Twenty plain bearings a year, please, for slow pivots under a ride-on cart. One pair carries a sprung fork that swings about 9° each way, the other a brake bar that swings 21°.

Each bearing sits in a 16 mm reamed hole in a 5 mm steel plate and turns on a fixed steel sleeve of 11.9 mm diameter. A second steel plate stands beside the first, its face 2.7 mm away, or 6.2 mm at the one pivot that floats sideways. The bearing must keep the plates from rubbing and, at the other three, leave about 0.5 mm of side play.

The radial load reaches 1.1 kN. Water and grit get in, and greasing will be rare. The bearing should stay in its hole without extra parts.

Slow swinging, rare grease and 1.1 kN suit a plain bronze bush. I turn it from phosphor bronze bar; at twenty a year a lathe needs no special tooling.

The shank is 16.05 mm for a press fit in the 16 mm hole, and 5 mm long to match the plate. A small lead-in starts it straight. The bore is reamed to 12 mm. Pressing closes it by about 0.04 mm, which leaves some 0.06 mm of play on the 11.9 mm sleeve.

A 2.2 mm flange fills the 2.7 mm gap except for the 0.5 mm of side play. At 24 mm diameter it gives a 6 mm wide thrust face round the bore. The bore runs through the flange too, but pressing hardly closes it there, so until the bush has worn in, the 5 mm shank carries the load: 1,100 / (12 × 5) = 18 MPa, still modest for bronze at this speed.

CAD program (OpenSCAD, mm):

```openscad
// Flanged bush.

$fn = 96;

PLATE_T = 5;
BUSH_BORE = 12;
BUSH_SEAT = 16;
BUSH_FLANGE_D = 24;
BUSH_FLANGE_T = 2.2;
BUSH_TIGHT = 0.05;

bore = BUSH_BORE;
outside = BUSH_SEAT + BUSH_TIGHT;
length = PLATE_T;
flange_d = BUSH_FLANGE_D;
flange_t = BUSH_FLANGE_T;

r = outside / 2;

// A round piece about z, from the (radius, z) corners of its section.
module revolved(profile) {
    rotate_extrude()
        polygon(profile);
}

revolved([
    [bore / 2, -flange_t],
    [flange_d / 2, -flange_t],
    [flange_d / 2, 0],
    [r, 0],
    [r, length - 0.6],
    [r - 0.35, length],
    [bore / 2, length]
]);
```
